In a motor's holding brake this piece is pushed by springs against a friction disc, and drawn back 0.2 mm by a magnet to release it. Distances run from the magnet's face, towards the disc; 0° is along x.

- Magnet: an inner pole 36 to 48 mm across and an outer one from 62 mm to about 79 mm.
- Twelve springs, 500 N together, push on a 69 mm circle, 20°, 40°, 80° and 100° after each post.
- Three fixed posts, 7 mm across, on a 70 mm circle at 105°, 225° and 345°. They guide it and take its share of the torque, up to 5.4 N·m. Their length will suit your thickness, up to 6 mm.
- Two 1.2 mm leads pass at 285°, 34.2 mm from the axis, 3 mm apart.
- Friction lining: 47 to 61 mm across.
- A turning hub, 43 mm across, begins at 4.5 mm; a 32 mm shaft runs ahead of it.

It is fitted through a 79 mm bore. 2,000 a year.

It closes a magnetic circuit, so it is mild steel: laser-cut, ground parallel on both faces because the gap is only 0.2 mm, and phosphated.

The ring is 78 mm across, to pass the 79 mm bore, with a 36 mm hole that matches the inner pole. At 4.8 mm thick it offers the flux 724 mm² at that pole's edge, against 790 in the pole.

Six equal notches, 7.3 mm wide, are cut from the rim. Three slide on the posts with 0.15 mm a side, which lets the armature turn 0.5° under load. The leads pass through one of the others, and the piece fits in any of six positions. The notches end outside the lining's 61 mm, and the springs land on solid steel between them.

At this thickness the hub would touch the ring, so a turned recess, 45 mm across and 1.5 mm deep, clears it by 1 mm all round. The 3.3 mm left there limits the flux.

The part in CadQuery (millimetres):

```python
"""Brake armature. z = 0 is its face towards the magnet, 0.2 from the magnet's own face while the brake is shut; the disc lies towards +Z.

Three notches slide on the posts (SPACER in the names below) and take the torque; the leads pass one of the others. The recess clears the hub.
"""

import cadquery as cq

NOSE_BORE = 36
SPACER_CIRCLE = 70
SPACER_ANGLES = (105, 225, 345)
ARMATURE_D, ARMATURE_T, ARMATURE_RECESS, GUIDE_W = 78, 4.8, (45, 1.5), 7.3


def notched_ring(bore, notch, count, first):
    notches = (
        cq.Workplane("XY")
        .polarArray(SPACER_CIRCLE / 2 + notch, first, 360, count)
        .slot2D(3 * notch, notch)
        .extrude(ARMATURE_T)
    )
    return (
        cq.Workplane("XY")
        .circle(ARMATURE_D / 2)
        .circle(bore / 2)
        .extrude(ARMATURE_T)
        .cut(notches)
    )


armature = (
    notched_ring(NOSE_BORE, GUIDE_W, 6, SPACER_ANGLES[0])
    .faces(">Z")
    .workplane(origin=(0, 0, ARMATURE_T))
    .circle(ARMATURE_RECESS[0] / 2)
    .cutBlind(-ARMATURE_RECESS[1])
)

result = armature
```
